At each end of its stroke a 155 g piston arrives at up to 500 mm/s and is then held there by 344 N of air, with up to 430 N more for a moment while the magnetic slider brakes; this part takes the blow. It sits on the piston's flat end around a boss 10 mm wide and 1.7 mm high, under a nut flange of 14.2 mm that rests on the boss, and its outer face must lie 2 mm from the piston's end. The tube's bore is 25 mm. The fixed stop is a flat ring from 16.6 to 23.9 mm across, and air for the return stroke enters through its middle, from a passage as narrow as 2.5 mm. The whole 491 mm² of piston should feel that air from the start. Yearly need: 6,000.

A soft washer is enough, because the piston brings only ½ × 0.155 × 0.5² = 0.02 J. TPU is tough and can be moulded with its grooves in one shot.

It is 2 mm thick, so the nut squeezes it by 0.3 mm against the 1.7 mm boss. That 15% holds it without glue. The 10.1 mm hole fits over the boss, and the 24 mm outside leaves 0.5 mm to the tube.

A plain washer would seal against the stop, and the returning air would push on only the middle 216 mm², 44% of the piston. Four grooves, 3 mm wide and 0.6 mm deep, run from 7 mm radius to the rim. Together they open 7.2 mm², more than the 4.9 mm² of the 2.5 mm passage.

About 190 mm² of contact remains between them, so the worst 774 N presses with 4.1 MPa.

CAD program (build123d, mm):

```python
"""Bumper."""

from build123d import *

BUMPER_D, BUMPER_HOLE, BUMPER_T = 24, 10.1, 2
VENTS, VENT_W, VENT_DEPTH, VENT_R = 4, 3, 0.6, 7  # let air onto the whole piston while the bumper lies on the fixed stop


def flat_ring(d, hole, thickness):
    with BuildPart() as ring:
        with BuildSketch():
            Circle(d / 2)
            Circle(hole / 2, mode=Mode.SUBTRACT)
        extrude(amount=thickness)
    return ring.part


washer = flat_ring(BUMPER_D, BUMPER_HOLE, BUMPER_T)
with BuildPart() as bumper:
    add(washer)
    with BuildSketch(Plane.XY.offset(BUMPER_T)):
        with PolarLocations(VENT_R, VENTS, start_angle=180 / VENTS):
            Rectangle(BUMPER_D / 2, VENT_W, align=(Align.MIN, Align.CENTER))
    extrude(amount=-VENT_DEPTH, mode=Mode.SUBTRACT)

result = bumper.part
```
